A vacuum chamber's door needs a seat for its round window. Outside air presses the window inwards with about 1 kN.

The seat fits, vacuum-tight, into a 130.4 mm hole in 9.53 mm mild steel plate. From the outside inwards, it holds:
- a screwed retainer, M124 x 1.5 and 7 mm long, which ends flush
- a 1.5 mm washer
- a glass disc, 117 x 8 mm
- a plastic liner, 121.4 mm outside and 11.8 mm long, with a 3 mm foot of 111 mm bore under the glass
- an O-ring, 100 mm inside with a 4 mm cord, lying within the foot and squeezed to 3 mm.

The O-ring must not be drawn inwards by the vacuum, and the glass must never touch metal. Keep at least 80 mm of clear view. Behind the plate there are 14 mm before a tray gets in the way. 100 a year.

Stacked up, retainer, washer, glass and foot put the seat 19.5 mm below the front face. I make the ring 24 mm long, which leaves 4.5 mm of steel under the seat. It stands 5 mm proud of the door in front and 9.5 mm behind.

A 150 mm flange lies against the back of the plate. It locates the ring and takes the weld on the vacuum side, so no crevice opens into the chamber.

Inside the O-ring stands a lip, from 96 to 100 mm in diameter and 2.2 mm high. It holds the cord against the pull of the vacuum and stays 0.8 mm clear of the glass. The view is 96 mm.

The ring is roughed from hollow mild steel bar. Beside the thread relief its wall is only 2.8 mm, and welding would pull it out of round. Seat, pocket and thread are therefore cut afterwards, with the ring already in the door.

The model, in CadQuery:

```python
"""Window ring."""

import cadquery as cq

PLATE = 9.53
RING_D = 130
RING_PROUD = 5
RING_FLANGE, RING_LENGTH, APERTURE = 150, 24, 96
RETAINER_D = 124
RETAINER_LENGTH = 7
RING_THREAD = 9
PANE = 8
PANE_POCKET = 122
PANE_WASHER = 1.5
LINER_FOOT = 3
PANE_SEAL = 100
SEAT_LIP = 2.2
PANE_BACK = RETAINER_LENGTH + PANE_WASHER + PANE
PANE_SEAT = PANE_BACK + LINER_FOOT
RELIEF, RELIEF_OVER = 2.5, 0.4  # thread reliefs: width, and diameter over the thread
EDGE_BREAK = 0.4

ring = cq.Workplane("XY").circle(RING_D / 2).extrude(-RING_LENGTH)
ring = ring.faces(">Z").edges().chamfer(EDGE_BREAK)

# the flange takes the weld, on the vacuum side
flange = (
    cq.Workplane("XY", origin=(0, 0, -RING_LENGTH))
    .circle(RING_FLANGE / 2)
    .extrude(RING_LENGTH - RING_PROUD - PLATE)
)
aperture = cq.Workplane("XY").circle(APERTURE / 2).extrude(-RING_LENGTH)
pocket = cq.Workplane("XY").circle(PANE_POCKET / 2).extrude(-(PANE_SEAT - SEAT_LIP))
thread = cq.Workplane("XY").circle(RETAINER_D / 2).extrude(-RING_THREAD)
relief = (
    cq.Workplane("XY", origin=(0, 0, -RING_THREAD))
    .circle((RETAINER_D + RELIEF_OVER) / 2)
    .extrude(RELIEF)
)
seat = (
    cq.Workplane("XY", origin=(0, 0, -PANE_SEAT))
    .circle(PANE_POCKET / 2)
    .circle(PANE_SEAL / 2)
    .extrude(SEAT_LIP)
)

result = ring.union(flange).cut(aperture).cut(pocket).cut(thread).cut(relief).cut(seat)
```
